A directional coupler measures forward and reflected power at the output of a 60 MHz, 2,500 W generator. This part is its housing, 400 a year. It hangs under a cold plate; heights run from the plate's face.

- A 6 mm rod carries the power along an axis at height 23, between two 7-16 jacks whose flanges face outwards, 109.5 mm apart. A 1.5 mm panel lies under the front flange.
- Each jack has four M3 x 12 screws on a 24.7 mm square through a 4 mm flange, and a 16 mm insulator reaching 13 mm in from the flange.
- A sensing board, 80 x 42 x 1.6 mm, must lie with its top 4.2 mm from the axis. One track on its underside must not touch metal.
- Two M3 feedthroughs leave through the left side at board level.
- A 10 mm wire bar ends at the left side and needs support.
- The inside must be reachable from below for soldering, then closed against RF.

Jacks, board and rod must line up, and the housing must screen, so it is milled from one block of 6061, 108 x 58 x 39 mm.

The cavity, 84 x 44 mm, opens downwards. Its floor at 17.2 mm puts the board's top at 18.8, 4.2 mm from the rod's axis. A 1 mm deep relief keeps the floor off the underside track. Corner radii of 4.5 mm let an 8 mm cutter round them.

The end walls are 12 mm thick, because the jack screws' holes are drilled 10.5 mm deep. Each has a 16.2 mm bore for the insulator. The side walls are 7 mm, with the lid's M3 threads in their middle.

Four M4 screws pass through the corners into the plate. Their heads are sunk 6.5 mm, clear of the lid. A 10.2 mm socket, 4 mm deep in the left wall, takes the wire bar and leaves 3 mm of metal behind it.

The part in FreeCAD (millimetres):

```python
"""Coupler body, drawn upside down: z runs down from the plate's face, x to the front, y to the left."""

import FreeCAD as App
import Part
from FreeCAD import Vector

UP = (0, 0, 1)
BACK = (0, 1, 0)
PITCH = {3: 0.5, 4: 0.7, 5: 0.8, 6: 1}
CLEAR = {3: 3.4, 4: 4.5, 5: 5.5, 6: 6.6}


def grid(xs, ys, z=0):
    return [(x, y, z) for x in xs for y in ys]


def moved(points, *origins):
    return [(x + a, y + b, z + c) for a, b, c in origins for x, y, z in points]


STEP = 42
T = 1.5
LACING_Y, LACING_Z, LACING_D = (-2, 285), 26, 10  # bars
PLATE_Z = 58
PLATE_T = 20
BOTTOM = PLATE_Z - PLATE_T / 2
WATER_X = 147.5
PASSES = 6
TUBE_R = WATER_X / (PASSES - 1)
COUPLER, COUPLER_X, COUPLER_HOLES, COUPLER_SINK = (108, 58, 39), 3 * TUBE_R, grid((-48, 48), (-23, 23)), (8, 6.5)
COUPLER_AT = Vector(COUPLER_X, T - STEP + COUPLER[0] / 2, BOTTOM)
CAVITY, CAVITY_Z, LID_HOLES = (84, 44), 17.2, grid((-36, 0, 36), (-25.5, 25.5))
SENSOR, SENSOR_HOLES = (80, 42, 1.6), grid((-35, 10), (-15, 15))
FEEDS, CROSSING = grid((34.5, 27.5), [COUPLER[1] / 2], CAVITY_Z + SENSOR[2] + 0.4), (30, 8, 1)  # forward, reflected; relief under the forward track
LACING_SEAT, LACING_SOCKET = (COUPLER_AT.y - LACING_Y[0], COUPLER[1] / 2, BOTTOM - LACING_Z), (LACING_D + 0.2, 4)
JACK_PITCH = 24.7
JACK_SEAT = (16.2, 13)
JACK_HOLES = grid(*[(-JACK_PITCH / 2, JACK_PITCH / 2)] * 2)
LINE_Z = 23


def holes(shape, points, way, d, depth):
    inward = Vector(*way) * -1
    return shape.cut([Part.makeCylinder(d / 2, depth, Vector(*p), inward) for p in points])


def tapped(shape, points, way, d, depth):
    shape = holes(shape, points, way, d, depth)
    return holes(shape, points, way, d - PITCH[d], depth + 3 * PITCH[d])


def slot(x, z, reach, across):
    """Face of a slot along y, centred on (x, 0, z)."""
    y, r = reach / 2, across / 2
    a, b = Vector(x + r, -y, z), Vector(x + r, y, z)
    c, d = Vector(x - r, y, z), Vector(x - r, -y, z)
    return Part.Face(Part.Wire([
        Part.LineSegment(a, b).toShape(),
        Part.Arc(b, Vector(x, y + r, z), c).toShape(),
        Part.LineSegment(c, d).toShape(),
        Part.Arc(d, Vector(x, -y - r, z), a).toShape(),
    ]))


length, width, height = COUPLER
body = Part.makeBox(length, width, height, Vector(-length / 2, -width / 2, 0))

cavity = Part.makeBox(CAVITY[0], CAVITY[1], height, Vector(-CAVITY[0] / 2, -CAVITY[1] / 2, CAVITY_Z))
corners = [e for e in cavity.Edges if e.BoundBox.ZLength > height / 2]
body = body.cut(cavity.makeFillet(4.5, corners))

crossing = slot(FEEDS[0][0], CAVITY_Z, *CROSSING[:2])
body = body.cut(crossing.extrude(Vector(0, 0, -CROSSING[2])))

for s in (-1, 1):
    body = holes(body, [(s * length / 2, 0, LINE_Z)], (s, 0, 0), *JACK_SEAT)
    body = tapped(body, [(s * length / 2, y, LINE_Z + z) for y, z, _ in JACK_HOLES], (s, 0, 0), 3, 9)
for d, depth in ((CLEAR[4], height), COUPLER_SINK):
    body = holes(body, moved(COUPLER_HOLES, (0, 0, height)), UP, d, depth)
body = holes(body, FEEDS, BACK, 3, (width - CAVITY[1]) / 2)
body = holes(body, [LACING_SEAT], BACK, *LACING_SOCKET)
body = tapped(body, moved(SENSOR_HOLES, (0, 0, CAVITY_Z)) + moved(LID_HOLES, (0, 0, height)), UP, 3, 8)

result = body.removeSplitter()
Part.show(result)
```
